- Joins wing, motor and tail boom to the top of a seaplane drone's starboard float pylon, and closes the float below.
- Datum: pylon's top edge, mid-plane, front post's axis. Positions are (aft, up) in mm.
- Pylon: open top, 40 mm wide, wall 1.3, from -34 to 280 aft. Two cables rise from it, and its air must be able to expand.
- Posts: two 16 mm tubes at 0 and 102 aft, ending 28 up.
- Wing panels butt 24 mm either side, set at 5.5 degrees: NACA 4413, 290 mm chord, its 30% point at (51, 43.5). A 20 mm joiner crosses at (52, 53), a 12 mm dowel at (151.5, 44). At (80, 51) one cable goes to each panel, the outboard one through a 9.8 mm socket bonded in the head.
- Motor mount: 40 mm spigot, 16 long, 47 mm flange at (-62, 49), 1.5 mm outboard, pointing 4 degrees outboard; two M4 side screws.
- Boom: 26 mm, axis 23 up, starting 206 aft; its fitting has a 10 mm tongue with an M4 cross bolt at (220, 46).
- Loads: 250 N between wing and posts; 61 N thrust.
- Salt spray. 20 a year.

Five neighbours meet here at different angles, inside a shape that must also be smooth to the air. Machined, it would be several pieces; printed in PA12 it is one. The skin is 1.6 mm, with solid material only round the sockets.

The posts are bonded over 39 mm each. Under 250 N the glue sees 250 / (2 × π × 16 × 39) = 0.06 MPa. The joiner's bore is round, 20.3 mm, and locates the wing. The dowel's hole is a slot 1 mm longer along the chord, so it fixes the wing's angle without fighting the joiner.

The boom sits 80 mm deep, which takes its bending, so the cross bolt only has to hold it in; the tongue's slot stops it turning. A hexagonal pocket holds that bolt's nut.

The floor has a lip that reaches 8 mm into the pylon for a glued, watertight joint. It has a 12 mm hole for a cable grommet and an 8 mm hole for a membrane vent. A 3 mm weep hole in the inboard wall, just above the floor, drains the head and lets the vent breathe.

The model, in CadQuery:

```python
"""Starboard pylon head. In the result x runs inboard from the pylon's mid-plane, y aft and z up; the brief's datum is at (0, 734, 428)."""

import math
import cadquery as cq

BOND = 0.1  # glue line on a face
PYLON_WALL, PYLON_HALF, PYLON_TOP = 1.3, 20, 428
PYLON = [  # z, leading edge, end of the nose, start of the tail, trailing edge, half width
    (146, 570, 650, 800, 900, 28), (163, 583, 652, 808, 897, 25), (180, 599, 655, 818, 890, 20), (200, 620, 660, 822, 886, 20), (233, 653, 683, 822, 884, 20),
    (263, 681, 710, 824, 887, 20), (300, 694, 724, 828, 895, 20), (354, 699, 729, 840, 920, 20), (392, 700, 730, 856, 956, 20), (428, 700, 730, 880, 1014, 20)]
PYLON_LEVELS = range(PYLON[0][0], PYLON_TOP + 12, 12)
POST_Y, POST_Z, POST_D = (734, 836), (196, 456), 16
HEAD_LIP = 8
GROMMET_D = 12
RISER_Y, FLOAT_VENT_Y, WEEP_D, SLOT_PLAY = 808, 868, 3, 1
HEAD_HALF, HEAD_WALL, HEAD_END = 24, 1.6, 1020
BOOM_Z, BOOM_D, BOOM_Y, BOOM_BOLT = 451, 26, (940, 1668), (954, 474)
BOOM_ROOT = [  # y, half width, bottom, top, fullness (0.55 is round)
    (800, 15, 456, 493, 0.9), (870, 18, 420, 495, 0.9), (950, 18, 420, 492, 0.9), (1020, 18, 425, 487, 0.9), (1090, 17, 425, 478, 0.85), (1130, 16, 425, 472, 0.8),
    (1160, 15.5, 434, 469, 0.68), (1215, 15, 436, 466, 0.55)]
NACELLE_D = 47
MOUNT_D = 40
MOUNT_SPIGOT = 16
NACELLE_Y, MOTOR_Z, OUT_THRUST = 672, 477, 4
TRAILING = 0.7  # half the trailing edge's thickness
CHORD, THICK, CAMBER = 290, 0.13, 0.04
INCIDENCE = 5.5
WING_ORIGIN = (0, 785, 471.5)
SPAR_Z = 9.7
JOINER_D = 20
DOWEL = (100, 10)
DOWEL_D = 12
CABLE_WAY = (28, 10)
CABLE_WAY_D = 10

# Frames: the wing, its section plane, the nacelle (z forward), the boom (z aft) and the boom's cross bolt
pitch, toe = math.radians(INCIDENCE), math.radians(OUT_THRUST)
WING_AT = cq.Location(WING_ORIGIN, (1, 0, 0), -INCIDENCE)
WING_SIDE = cq.Plane(WING_ORIGIN, (0, math.cos(pitch), -math.sin(pitch)), (1, 0, 0))
NACELLE = cq.Plane((1.5, NACELLE_Y, MOTOR_Z), (math.cos(toe), math.sin(toe), 0), (math.sin(toe), -math.cos(toe), 0))
BOOM = cq.Plane.named("ZX", (0, 0, BOOM_Z))
BOLT = cq.Plane.named("YZ", (0, *BOOM_BOLT))


def row_at(rows, s):
    """A table's other columns at s, on curves that pass through its rows and never overshoot them."""
    rates = [[(v - u) / (b[0] - a[0]) for u, v in zip(a, b)] for a, b in zip(rows, rows[1:])]
    slopes = [rates[0], *([2 * p * q / (p + q) if p * q > 0 else 0 for p, q in zip(a, b)] for a, b in zip(rates, rates[1:])), rates[-1]]
    k = min(max(sum(r[0] <= s for r in rows) - 1, 0), len(rows) - 2)
    h = rows[k + 1][0] - rows[k][0]
    t = (s - rows[k][0]) / h
    return [(1 + 2 * t) * (1 - t) ** 2 * a + t * (1 - t) ** 2 * h * p + t * t * (3 - 2 * t) * b + t * t * (t - 1) * h * q
            for a, b, p, q in zip(rows[k], rows[k + 1], slopes[k], slopes[k + 1])][1:]


def slant(rows, s):
    """How much thicker a wall is when it is cut at s, for each column."""
    return [math.hypot(1, b - a) for a, b in zip(row_at(rows, s - 0.5), row_at(rows, s + 0.5))]


def spread(a, b, count):
    return [a + (b - a) * k / (count - 1) for k in range(count)]


def flip(v):
    return cq.Vector(-v.x, v.y, v.z)


def outline(runs):
    """A closed outline through runs of Bezier points."""
    return cq.Wire.assembleEdges([cq.Edge.makeLine(*run) if len(run) == 2 else cq.Edge.makeBezier(run) for run in runs])


def both_sides(runs):
    """Runs that end on the centre line, and their mirror image on from there."""
    return runs + [[flip(p) for p in run[::-1]] for run in runs[::-1]]


def slab(x0, x1, y0, y1, z0, z1):
    return cq.Workplane(origin=(x0, y0, z0)).box(x1 - x0, y1 - y0, z1 - z0, centered=False)


def rod(plane, radius, low, high, spots=((0, 0),)):
    """Cylinders that stand on the plane's spots, from low to high along its normal."""
    return cq.Workplane(plane).workplane(offset=low).pushPoints(list(spots)).circle(radius).extrude(high - low)


def pylon_runs(z, depth):
    (front, nose, tail, back, half), (lead, _, _, trail, flare) = row_at(PYLON, z), slant(PYLON, z)
    front, back, half = front + depth * lead, back - depth * trail, half - depth * flare
    runs = ([(0, front), (0.55 * half, front), (half, nose - 0.55 * (nose - front)), (half, nose)], [(half, nose), (half, tail)],
            [(half, tail), (half, tail + 0.4 * (back - tail)), (9 - 1.6 * depth, back), (0, back)])
    return [[cq.Vector(x, y, z) for x, y in run] for run in runs]


def boom_root_body(y0, y1, depth):
    def section(y):
        half, bottom, top, full = row_at(BOOM_ROOT, y)
        half, middle, high = half - depth, (bottom + top) / 2, (top - bottom) / 2 - depth

        def quarter(k):
            return [cq.Vector(x, y, middle + k * z) for x, z in ((0, high), (full * half, high), (half, full * high), (half, 0))]

        return outline(both_sides([quarter(-1), quarter(1)[::-1]]))

    return cq.Solid.makeLoft([section(y) for y in spread(y0, y1, 20)])


def foil_point(x, u, side, depth=0):
    """At the share u of the chord, on the upper (1) or lower (-1) side, depth under the skin."""
    def skin(s):
        t = s * s
        half = 5 * THICK * CHORD * (0.2969 * s - 0.126 * t - 0.3516 * t ** 2 + 0.2843 * t ** 3 - 0.1036 * t ** 4) + TRAILING * t
        mean = CAMBER * CHORD * (1 - ((t - 0.4) / (0.4 if t < 0.4 else 0.6)) ** 2)
        return cq.Vector(x, (t - 0.3) * CHORD, mean + side * half)

    s = math.sqrt(u)
    if not depth:
        return skin(s)
    return skin(s) + (skin(s + 1e-4) - skin(s - 1e-4)).normalized().cross(cq.Vector(side * depth, 0, 0))


def foil_edge(x, side, depth, u1=1):
    spots = spread(0, math.sqrt(u1), 19)
    return cq.Edge.makeSpline([foil_point(x, s * s, side, depth) for s in spots], parameters=spots)


def between(first, second):
    """The closed outline between two curves that run the same way."""
    ends = [(first.positionAt(t), second.positionAt(t)) for t in (1, 0)]
    lines = [[cq.Edge.makeLine(a, b)] if (a - b).Length > 1e-4 else [] for a, b in ends]
    return cq.Wire.assembleEdges([first, *lines[0], second, *lines[1]])


def foil_body(x0, x1, depth=0, u1=1):
    return cq.Solid.makeLoft([between(*(foil_edge(x, side, depth, u1) for side in (1, -1))) for x in (x0, x1)], True)


def head_body(depth):
    """Nacelle, wing stub, neck and boom fairing as one."""
    rings = [cq.Wire.makeCircle(d / 2 - depth, cq.Vector(0, 0, 0), cq.Vector(0, 0, 1)).moved(cq.Location(NACELLE) * cq.Location(place)) for place, d in (
        ((0, 0, -8 * depth), NACELLE_D), ((0, 0, -30), NACELLE_D), ((3, 0, -70), NACELLE_D - 5), ((6, 2, -110), 28))]
    stub = foil_body(depth - HEAD_HALF, HEAD_HALF - depth, depth, 0.9 if depth else 1).moved(WING_AT)
    neck = cq.Solid.extrudeLinear(outline(both_sides(pylon_runs(PYLON_TOP, depth))), [], cq.Vector(0, 0, 44))
    return (
        cq.Workplane(obj=stub)
        .union(cq.Workplane(obj=cq.Solid.makeLoft(rings, True)))
        .union(cq.Workplane(obj=neck))
        .union(cq.Workplane(obj=boom_root_body(BOOM_ROOT[0][0], HEAD_END - depth, depth)))
        .intersect(slab(-50, 50, 600, 1100, PYLON_TOP + BOND + depth, 700))
    )


def tongue(grow=0):
    """The boom root's tongue, which the cross bolt holds in the head."""
    y, z = BOOM_BOLT
    return slab(-5 - grow, 5 + grow, y - 8 - grow, HEAD_END + 1, z - 7.5 - grow, z + 6 + grow)


def lip(depth):
    pylon = cq.Solid.makeLoft([outline(both_sides(pylon_runs(z, PYLON_WALL + BOND + depth))) for z in PYLON_LEVELS])
    return cq.Workplane(obj=pylon).intersect(slab(-30, 30, 600, 1100, PYLON_TOP - HEAD_LIP - depth, PYLON_TOP + 1 + depth))


def make_port_pylon_head():
    """Its floor closes the float, with a lip into the pylon, a potted grommet and a membrane vent."""
    posts = [(0, y) for y in POST_Y]
    ribs = (
        rod(WING_SIDE, JOINER_D / 2 + 3, 0.5 - HEAD_HALF, HEAD_HALF - 0.5, [(0, SPAR_Z)])
        .union(rod(WING_SIDE, DOWEL_D / 2 + 2.5, 0.5 - HEAD_HALF, HEAD_HALF - 0.5, [DOWEL]))
        .union(rod("XY", POST_D / 2 + 2.5, PYLON_TOP + 1, PYLON_TOP + 77, posts))
        .union(rod(BOOM, BOOM_D / 2 + 2, BOOM_Y[0] - 2, HEAD_END))
        .union(tongue(2))
        .union(rod(BOLT, 6.5, -20, 20))
        .union(rod(NACELLE, NACELLE_D / 2, -MOUNT_SPIGOT - 3, 0))
    )
    head = (
        head_body(0)
        .cut(head_body(HEAD_WALL).cut(ribs))
        .union(lip(0).cut(lip(HEAD_WALL)))
        .union(rod("XY", POST_D / 2 + 2.5, PYLON_TOP - 11, PYLON_TOP + 1, posts))
        .cut(rod("XY", POST_D / 2 + BOND, POST_Z[1] - 50, POST_Z[1], posts))
    )

    for y, d in ((RISER_Y, GROMMET_D), (FLOAT_VENT_Y, 8)):
        head = head.cut(rod("XY", d / 2, PYLON_TOP - 4, PYLON_TOP + 4, [(0, y)]))
    weep = cq.Plane.named("YZ", (-PYLON_HALF, FLOAT_VENT_Y - 12, PYLON_TOP + 3))
    head = head.cut(rod(weep, WEEP_D / 2, -5, 5))

    wing_holes = (
        cq.Workplane(WING_SIDE)
        .workplane(offset=-30)
        .pushPoints([(0, SPAR_Z)])
        .circle(JOINER_D / 2 + 0.15)
        .pushPoints([DOWEL])
        .slot2D(SLOT_PLAY + DOWEL_D + 0.3, DOWEL_D + 0.3)
        .pushPoints([CABLE_WAY])
        .circle(CABLE_WAY_D / 2)
        .extrude(60)
    )
    head = head.cut(wing_holes)

    nut = cq.Workplane(BOLT).workplane(offset=-12).polygon(6, 2 * 3.65 / math.cos(math.pi / 6)).extrude(-14)  # holds the nut
    head = (
        head.cut(rod(BOOM, BOOM_D / 2 + 0.15, BOOM_Y[0] - 1, HEAD_END + 1))
        .cut(rod(BOOM, 9, BOOM_Y[0] - 6, HEAD_END + 1))
        .cut(tongue(0.25))
        .cut(rod(BOLT, 4.6, 12, 26))
        .cut(rod(BOLT, 2.15, -13, 13))
        .cut(nut)
    )

    mount_screws = cq.Plane(NACELLE.toWorldCoords((0, 0, -MOUNT_SPIGOT / 2)), NACELLE.zDir, NACELLE.xDir)
    seat = NACELLE_D / 2 - 1
    return (
        head.cut(rod(NACELLE, MOUNT_D / 2 + 0.1, -MOUNT_SPIGOT - 0.5, 1))
        .cut(rod(NACELLE, 8, -MOUNT_SPIGOT - 6, 1))
        .cut(rod(mount_screws, 4.2, seat, seat + 3))
        .cut(rod(mount_screws, 4.2, -seat - 3, -seat))
        .cut(rod(mount_screws, 2.15, -seat - 0.5, seat + 0.5))
    )


port_piece = make_port_pylon_head()

result = port_piece.mirror("YZ")
```
